We need the push button for the handpiece of a portable induction heater. The heater runs while the thumb holds it in, and the thumb must find it by feel. It sits in the handle's sloping front. The datum is the middle of its window, on the outer skin.

- Window: 25.2 mm along the slope, 19 mm across, corner radius 2.7 mm, in a 2.5 mm wall.
- Pivot: a 2.2 mm hole in each handle shell, 19 mm down the slope and 3.85 mm below the skin. The bearing faces are 15 mm apart and the holes end 21 mm apart. The shells close from both sides.
- Switch: its plunger lies under the datum, 0.7 mm below the skin. It takes 4 N over 1.3 mm, and its spring returns the button.
- Room behind the wall: 21 mm wide, 5.7 mm deep down to the switch's board. Ribs that hold the board reach 3 mm in from each side and leave 4.3 mm of depth there. The switch's body, 8.5 mm square and 3.4 mm high, stands on the board under the datum.

The button must stay captive, also when the handpiece drops 0.9 m. Dry workshop, 0 to 35 °C; 3,000 a year.

The button has to swing on the shells' two holes, press a 4 N switch and stay behind its window. I mould it in PC-ABS, which is tough enough for the drop; the working load is too small to need glass fibre.

A 2 mm axle, 20 mm long, is part of the moulding, and the closing shells trap it. The mould parts through the axle's middle, so it needs no slide. A 14.6 mm arm joins it to the cap and runs between the bearings.

The cap is 24.4 x 18.6 mm and stands 1.5 mm proud. Its ends have 0.4 mm of play and its sides 0.2, because the top shifts by up to 0.3 mm along the slope as it swings. Lips 2 mm long at both ends catch under the wall.

The cap is hollow, with 1.2 mm side walls, and a pip reaches down to the plunger. At 19 mm from the axle, 1.3 mm of travel takes less than 4 degrees. A sunk field with a raised ring and dome guides the thumb.

CAD program (build123d, mm):

```python
"""Button."""

from build123d import *

DOWN = (Align.CENTER, Align.CENTER, Align.MAX)
BOARD_T = 1.6
DRAFT = 1
BUTTON_L = 24.4
BUTTON_W = 18.6
BUTTON_PROUD = 1.5
THUMB_REST_X, THUMB_REST, THUMB_REST_DEPTH, THUMB_RING, THUMB_DOME_R = 3, (12.5, 11.5, 2.5), 0.3, (3.8, 0.8), 4  # a sunk field with a raised ring and a dome
BUTTON_LIP_Z = -2.65
BUTTON_LIP_L = 28.4
BUTTON_WALL = 1.2
HINGE_X, HINGE_Z, HINGE_W, AXLE_D, AXLE_L = -19, BUTTON_LIP_Z - BUTTON_WALL, 14.6, 2, 20  # the button swings on its lower end
PIP_D = 2
TRIGGER_Z = -9.8
PLUNGER_D = 3
PLUNGER_TOP = 7.5


def seat(at, way, x=None):
    """A place whose z points along way."""
    return Plane(origin=at, x_dir=x, z_dir=way).location


foot, stem, field = HINGE_Z, TRIGGER_Z + BOARD_T + PLUNGER_TOP, BUTTON_PROUD - THUMB_REST_DEPTH
with BuildPart() as button:
    with BuildSketch(Plane.XY.offset(BUTTON_LIP_Z)):
        RectangleRounded(BUTTON_L, BUTTON_W, 2.5)
    extrude(amount=BUTTON_PROUD - BUTTON_LIP_Z, taper=DRAFT)
    fillet(button.edges().group_by(Axis.Z)[-1], 0.8)
    with BuildSketch(Plane.XY.offset(foot)):  # lips that rest under the wall, and the arm to the axle
        RectangleRounded(BUTTON_LIP_L, BUTTON_W, 2.5)
        Rectangle(-HINGE_X, HINGE_W, align=(Align.MAX, Align.CENTER))
    extrude(amount=BUTTON_WALL)
    with Locations(seat((HINGE_X, 0, HINGE_Z), (0, 1, 0))):
        Cylinder(AXLE_D / 2, AXLE_L)
    with BuildSketch(Plane.XY.offset(foot)):
        RectangleRounded(BUTTON_L - 2 * BUTTON_WALL, BUTTON_W - 2 * BUTTON_WALL, 1.3)
    extrude(amount=-foot, taper=DRAFT, mode=Mode.SUBTRACT)
    Cone(PIP_D / 2, PLUNGER_D / 2, -stem, align=DOWN)  # pip
    with BuildSketch(Plane((THUMB_REST_X, 0, field))):
        RectangleRounded(*THUMB_REST)
    extrude(amount=THUMB_REST_DEPTH, mode=Mode.SUBTRACT)
    with BuildPart() as relief:
        with Locations((THUMB_REST_X, 0, field - THUMB_RING[1] / 2)):
            Torus(*THUMB_RING)
        with Locations((THUMB_REST_X, 0, BUTTON_PROUD + THUMB_REST_DEPTH)):
            Sphere(THUMB_DOME_R, align=DOWN)
        split(bisect_by=Plane.XY.offset(field))

result = button.part
```
